- Slow wheel of a single-stage reducer in a laboratory pump; it must give 6:1.
- Mating pinion: 17 teeth, module 0.6, 20° pressure angle, 10 mm face, centre distance 35.7 mm.
- Shaft: 11.98 mm across, with a 15 mm collar that the wheel's front face rests on, and a 4 mm cross hole 13 mm behind that face. The rear bearing starts 23 mm behind it.
- The pinion's teeth run from 1 mm in front of the wheel's front face to 9 mm behind it.
- Case wall: 32 mm from the shaft's axis at the nearest.
- Load: 1.27 N m at the shaft, either way, up to 600 rpm, continuous.
- Greased for life, 0 to 40 °C.
- 2,000 a year.

Six times 17 gives 102 teeth, which also fits the centres: 0.6 × (17 + 102) / 2 = 35.7 mm. The tips reach 31.2 mm, 0.8 mm inside the case wall.

The teeth are 8 mm wide against the pinion's 10, so they stay in full mesh if either part sits up to 1 mm out. Tooth force is 1,270 / 30.6 = 42 N, and bending stress about 42 / (8 × 0.6 × 0.45) = 19 MPa. C45 carries that without hardening. Each tooth is thinned by 0.04 mm for backlash.

A 22 mm hub runs back to 18 mm. It puts the cross hole 5 mm behind the teeth and 5 mm from the hub's end, so the drill and the pin stay clear of the rim. The pin sees 1,270 / 12 = 106 N at each side of the shaft.

Rim, hub and bore are turned in one chucking, then the teeth are hobbed on the bore, which keeps them true to the shaft.

The model, in FreeCAD:

```python
"""Gear wheel."""

from math import acos, cos, degrees, pi, radians, sin, tan

import FreeCAD as App
import Part
from FreeCAD import Vector

MODULE = 0.6
WHEEL_TEETH = 102
BACKLASH = 0.04
OUTPUT_D = 12
WHEEL_W, WHEEL_HUB_D, WHEEL_L, WHEEL_PIN, WHEEL_PIN_Z = 8, 22, 18, 4, 13
CHAMFER = 0.4


def polar(r, angle):
    return Vector(r * cos(radians(angle)), r * sin(radians(angle)), 0)


def gear(teeth):
    """Involute teeth of 20 degrees, the first one on +X."""
    pitch_r = MODULE * teeth / 2
    base_r, root_r, tip_r = pitch_r * cos(radians(20)), pitch_r - 1.25 * MODULE, pitch_r + MODULE
    involute = lambda r: tan(acos(base_r / r)) - acos(base_r / r)
    half = lambda r: degrees((pi * MODULE / 2 - BACKLASH) / (2 * pitch_r) + involute(pitch_r) - involute(max(r, base_r)))
    at = lambda r, side, n: polar(r, 360 * n / teeth + side * half(r))
    outline = []
    for k in range(teeth):
        outline += [
            Part.Arc(*(at(r, -1, k) for r in (root_r, pitch_r, tip_r))).toShape(),
            Part.LineSegment(at(tip_r, -1, k), at(tip_r, 1, k)).toShape(),
            Part.Arc(*(at(r, 1, k) for r in (tip_r, pitch_r, root_r))).toShape(),
            Part.LineSegment(at(root_r, 1, k), at(root_r, -1, (k + 1) % teeth)).toShape(),
        ]
    return Part.Face(Part.Wire(outline))


hub = Part.makeCylinder(WHEEL_HUB_D / 2, WHEEL_L)
hub = hub.makeChamfer(CHAMFER, [e for e in hub.Edges if e.CenterOfMass.z > WHEEL_L - 0.01])

wheel = gear(WHEEL_TEETH).extrude(Vector(0, 0, WHEEL_W)).fuse(hub).removeSplitter()
wheel = wheel.cut(Part.makeCylinder(OUTPUT_D / 2, WHEEL_L + 2, Vector(0, 0, -1)))
wheel = wheel.cut(
    Part.makeCylinder(WHEEL_PIN / 2, 2 * WHEEL_HUB_D, Vector(-WHEEL_HUB_D, 0, WHEEL_PIN_Z), Vector(1, 0, 0))
)

result = wheel
Part.show(result)
```
